This piece closes the underside and lower rear of a parts feeder, catches dirt and carries its sockets. From the feeder's middle and the tops of its feet, M5 screws join feet and frame at x ±325 and ±365, y ±162.5; the rear outer face is at y 213.5, and a removable front begins at y −198. End panels, flush at x ±446, have M4 threads at x ±436, 22 and 130 mm up. An upper cover overlaps from 61 mm up and is screwed at 71 mm, at x 0, ±152 and ±304. M20, M16 and M12 sockets sit 46 mm up at x 268, 190 and −300, with an earth terminal near the first. A key must reach motor screws at x 153.5 and 307.5, 40.6 mm up, and x 130.5 and 330.5, 80.4 mm up, each sliding 4 mm. Use is indoors; 100 a year.

Floor and rear wall are one 1.5 mm stainless sheet with a single bend, so no joint lets dirt through at the back. It is laser cut, bent and brushed, which needs no tool of its own at this volume. The steel stays bare, so the earth stud makes contact.

The floor stops 1 mm short of the removable front. The wall is 80 mm high and goes 19 mm behind the upper cover, which hides its edge. Only two ears, 20 mm wide, go up to 140 mm, to take the upper screws of the end panels.

The cover's screws go into press-in M4 nuts in 5.4 mm holes. For the key there are two slots 7 mm wide, and two shallow notches where the upper motor screws lie level with the wall's top edge. The sheet's outline is broken 0.25 mm, since hands reach in here. The key's slots and notches are cut after that and would stay sharp, so their edges are broken 0.25 mm too, on both faces of the sheet.

The model, in CadQuery:

```python
"""Pan. z = 0 is the underside of the feet, 20 mm below their tops."""

import math
import cadquery as cq

CLEAR = {3: 3.4, 4: 4.5, 5: 5.5, 6: 6.6, 10: 11}
CLINCH_HOLE = {3: 4.2, 4: 5.4}
STUD = (4, 12)
SHEET, BEND_R = 1.5, 1.5
SHEET_BREAK = 0.25
FEEDER_W = 430
FEEDER_H = 170
FOOT = (64, 70, 20)
FOOT_X = 345
FOOT_PITCH = 40
RIM_W = 54
BAND_SCREWS, BAND_SCREW_Z = [152 * k for k in range(-2, 3)], 91
CORNER_X, CORNER_ZS = 436, (42, 150)
PAN_L, PAN_TOP, PAN_EAR, PAN_EAR_TOP = 892, 100, 20, 160
PAN_SEAM = (198, 1)  # in the floor, where the pan's front comes off: distance from the middle and gap
PAN_Z, PAN_Y, LIP_Y = FOOT[2], FEEDER_W / 2 - SHEET, FEEDER_W / 2 - RIM_W
BELT_Z = 113
BELT_T = 1.5
WALL_T = 10
PLATE_Y = LIP_Y + SHEET + WALL_T
SHOE_Y = PLATE_Y - 10
SHAKER_WINDOW = 190
MOTOR_WINDOW = 268
ROLLER_X = 398
ROLLER_D = 60
ROLLER_Z = BELT_Z - BELT_T - ROLLER_D / 2
JACK_ACCESS = 7
STRIKER_X = 63
FEEDER_CENTRES, MOTOR_SLIDE, FEEDER_MOTOR_Z = 79, 4, ROLLER_Z - 1
BELT_MOTOR, SHAKER_MOTOR = (ROLLER_X - FEEDER_CENTRES, FEEDER_MOTOR_Z), (STRIKER_X + FEEDER_CENTRES, FEEDER_MOTOR_Z)
FEEDER_MOTORS, MOTOR_TURNS = (BELT_MOTOR, SHAKER_MOTOR), (15, 75)  # turned so that both screws of each stand clear of its belt
MOTOR_SOCKET, SIGNAL_SOCKET, LAMP_SOCKET = (20, 24), (16, 19), (12, 15)  # thread and nut: no plug fits another's socket
FEEDER_SOCKETS, SOCKET_Z, PAN_EARTH = ((MOTOR_WINDOW, MOTOR_SOCKET), (SHAKER_WINDOW, SIGNAL_SOCKET), (-300, LAMP_SOCKET)), 66, (MOTOR_WINDOW, 36)
M100_PCD, M100_SCREWS = 46, 2


def ring(pcd, count, start=0, x=0, y=0):
    """Points on a bolt circle."""
    angles = [math.radians(start + 360 * k / count) for k in range(count)]
    return [(x + pcd / 2 * math.cos(a), y + pcd / 2 * math.sin(a)) for a in angles]


def both(v):
    return -v, v


def break_edges(sheet, size):
    """Along both sides of a bent sheet's cut outline."""
    return (
        sheet.faces("%PLANE")
        .filter(lambda f: f.Area() < f.outerWire().Length() * SHEET / 2)
        .edges()
        .filter(lambda e: abs(e.Length() - SHEET) > 0.01)
        .chamfer(size)
    )


FEEDER_MOTOR_SCREWS = [
    p for (x, z), turned in zip(FEEDER_MOTORS, MOTOR_TURNS) for p in ring(M100_PCD, M100_SCREWS, 45 + turned, x, z)
]
FOOT_SCREW_XS = [x + dx for x in both(FOOT_X) for dx in both(FOOT_PITCH / 2)]


def pan_side(floor_y, edge):
    """The lower band on the side +y, with its two ears and the floor as far as floor_y."""
    outer_r = BEND_R + SHEET
    side = (
        cq.Workplane("YZ")
        .moveTo(floor_y, PAN_Z)
        .lineTo(PAN_Y - outer_r, PAN_Z)
        .tangentArcPoint((outer_r, outer_r))
        .lineTo(PAN_Y, PAN_EAR_TOP)
        .lineTo(PAN_Y - SHEET, PAN_EAR_TOP)
        .lineTo(PAN_Y - SHEET, PAN_Z + outer_r)
        .tangentArcPoint((-BEND_R, -BEND_R))
        .lineTo(floor_y, PAN_Z + SHEET)
        .close()
        .extrude(PAN_L / 2, both=True)
    )
    between_ears = cq.Workplane("XY", origin=(0, 0, PAN_TOP)).box(
        PAN_L - 2 * PAN_EAR, FEEDER_W, FEEDER_H - PAN_TOP, centered=(True, True, False)
    )
    side = break_edges(side.cut(between_ears), edge)
    band_holes = wall().pushPoints([(x, BAND_SCREW_Z) for x in BAND_SCREWS]).circle(CLINCH_HOLE[4] / 2).extrude(SHEET)
    corner_holes = (
        wall().pushPoints([(x, z) for x in both(CORNER_X) for z in CORNER_ZS]).circle(CLEAR[4] / 2).extrude(SHEET)
    )
    return side.cut(band_holes).cut(corner_holes)


def wall():
    """The outer face of the band, drawn on in x and z; extrusions go into the sheet."""
    return cq.Workplane("XZ", origin=(0, PAN_Y, 0))


edge = SHEET_BREAK

pan = pan_side(PAN_SEAM[1] - PAN_SEAM[0], edge)
pan = pan.cut(
    cq.Workplane("XY", origin=(0, 0, PAN_Z))
    .pushPoints([(x, y) for x in FOOT_SCREW_XS for y in both(SHOE_Y)])
    .circle(CLEAR[5] / 2)
    .extrude(SHEET)
)
for x, (d, _) in FEEDER_SOCKETS:
    pan = pan.cut(wall().center(x, SOCKET_Z).circle((d + 0.4) / 2).extrude(SHEET))
pan = pan.cut(wall().center(*PAN_EARTH).circle(STUD[0] / 2).extrude(SHEET))

# for a key to the motors' screws
pan = pan.cut(
    wall().pushPoints(FEEDER_MOTOR_SCREWS).slot2D(MOTOR_SLIDE + JACK_ACCESS, JACK_ACCESS).extrude(SHEET)
)

# hands meet these slots and notches too, so they are broken on both faces of the sheet
slot_break = (
    wall()
    .pushPoints(FEEDER_MOTOR_SCREWS)
    .slot2D(MOTOR_SLIDE + JACK_ACCESS + 2 * edge, JACK_ACCESS + 2 * edge)
    .extrude(edge, taper=45)
)
pan = pan.cut(slot_break).cut(slot_break.mirror("XZ", (0, PAN_Y - SHEET / 2, 0)))

result = pan
```
